A drip tray under a wafer dryer's bowl spills through a weir in its rear lip if a water joint bursts. The spill has to be guided straight down into an opening below. x from the weir's middle, y back from the lip's outer face, z up from the tray's underside.

- Lip: 1 mm stainless sheet, brim at z 20. Weir: 60 wide, from z 6 up.
- Flow: up to 10 L/min of deionized water, at times with dilute peroxide.
- The board under the tray fills z 0 to −12 and is notched for x ±36. It slides in over a flat deck, so nothing may reach below z −12.
- A drain box begins at x −34, and a back plate stands above z 21.
- Parts behind the lip must stay dry.
- 300 a year, two per machine.

Water leaving the weir shoots rearward, so it needs a wall behind it and one at each side, but no floor. A U of 1 mm 304 sheet, laser cut and bent twice, does that. It has the lip's own thickness, so both edges melt evenly when its cheeks are TIG welded on.

- **Width 66:** the cheeks stand 64 apart inside, 2 mm past the weir on each side, and leave 1 mm to the drain box.
- **Depth 16:** the shaft is 64 × 15 = 960 mm² inside. 10 L/min is 167 cm³/s, which needs only 0.17 m/s through it, so the water doesn't back up.
- **Height 30, from z −10 to 20:** the top is level with the brim and 1 mm under the back plate. The lower end carries the water past most of the board's edge, yet stays 2 mm clear of the deck as the board slides in.

CAD program (build123d, mm):

```python
"""Overflow baffle. Stands round the weir and is open below, so that the overflow falls straight down."""

from math import hypot
from build123d import *

TRAY_T = 1
TRAY_LIP = 20
BAFFLE_W = 66
BAFFLE_D = 16
BAFFLE_DROP = 10


def both_sides(half):
    """A symmetric outline from its right half, listed upward."""
    return half + [(-c[0], *c[1:]) for c in reversed(half) if c[0]]


def outline(corners, plane=Plane.XY):
    """A sketch through corners (u, v) or (u, v, radius)."""
    with BuildSketch(plane) as sketch:
        Polygon(*[c[:2] for c in corners], align=None)
        for u, v, radius in [c for c in corners if len(c) == 3]:
            fillet(sketch.vertices().sort_by_distance((u, v, 0))[0], radius)
    return sketch.sketch


def prism(corners, axis, start, end, mode=Mode.ADD):
    """An outline extruded along X (u, v = y, z), Y (x, z) or Z (x, y)."""
    plane = {"X": Plane.YZ.offset(start), "Y": Plane.XZ.offset(-end), "Z": Plane.XY.offset(start)}[axis]
    extrude(outline(corners, plane), end - start, dir=plane.z_dir, mode=mode)


def folded(path, thickness):
    """The section of a sheet along its middle line, bent at an inside radius of one thickness."""
    normals = [((a[1] - b[1]) / hypot(b[0] - a[0], b[1] - a[1]), (b[0] - a[0]) / hypot(b[0] - a[0], b[1] - a[1])) for a, b in zip(path, path[1:])]
    faces = {1: [], -1: []}
    for (u, v), m, n in zip(path, normals[:1] + normals, normals + normals[-1:]):
        reach, turn = thickness / 2 / (1 + m[0] * n[0] + m[1] * n[1]), m[0] * n[1] - m[1] * n[0]
        for side, corners in faces.items():
            corner = (u + side * reach * (m[0] + n[0]), v + side * reach * (m[1] + n[1]))
            corners.append(corner + ((thickness if side * turn > 0 else 2 * thickness,) if turn else ()))
    return faces[1] + faces[-1][::-1]


half, back = (BAFFLE_W - TRAY_T) / 2, BAFFLE_D - TRAY_T / 2
with BuildPart() as baffle:
    prism(folded(both_sides([(half, 0), (half, back)]), TRAY_T), "Z", -BAFFLE_DROP, TRAY_LIP)

result = baffle.part
```
